- A telescopic basket boom tilts on two short pins, one at each side. This part joins the boom's tube to the bush on one of them.
- Tube: flat side, 12 mm wall. A 16 mm reinforcing plate lies on it, with an opening cut to suit this part.
- Bush: bronze, 85 mm outside, 70 mm bore and 60 mm long, a press fit. It has a grease groove round its middle.
- The next part outward begins 61 mm from the tube's side.
- Load: 160 kN across the pin, when the lifting cylinder gives its full force.
- The joint is greased from outside. Water and grit.
- Quantity: 48 a year.

The bush is 60 mm long and there are 61 mm of room, so the boss is a plain ring 60 mm long, with 1 mm left as side play. I turn it from S355 bar, which welds well to the tube, and bore it 85 mm for the bush.

At 160 kN the bush carries 160,000 / (70 × 60) = 38 MPa. The outside is 170 mm, so the wall is 42.5 mm thick. That large diameter also gives a long weld to the tube and to the reinforcing plate round it.

A radial M8 hole at mid-length meets the bush's groove. It lies 30 mm from the tube, so the nipple stands clear of the 16 mm plate. The edges have 1 mm chamfers, which also help the bush to start.

The model, in FreeCAD:

```python
"""Pivot boss. The origin is the middle of its length; the tube's side is z = -30, and the pin's axis is z."""

import FreeCAD as App
import Part
from FreeCAD import Vector

X = Vector(1, 0, 0)
MAIN_SEAT = 85
BOSS_L = 60


def sleeve(outer, bore, length, edge=1):
    base = Vector(0, 0, -length / 2)
    tube = Part.makeCylinder(outer / 2, length, base).cut(Part.makeCylinder(bore / 2, length, base))
    rims = [e for e in tube.Edges if isinstance(e.Curve, Part.Circle)]
    return tube.makeChamfer(edge, rims)


def grease_hole(axis, height=0):
    """Tapped M8 through the wall, to the groove round the bush."""
    return Part.makeCylinder(8 / 2, 200, Vector(0, 0, height), axis)


result = sleeve(170, MAIN_SEAT, BOSS_L).cut(grease_hole(X))
Part.show(result)
```
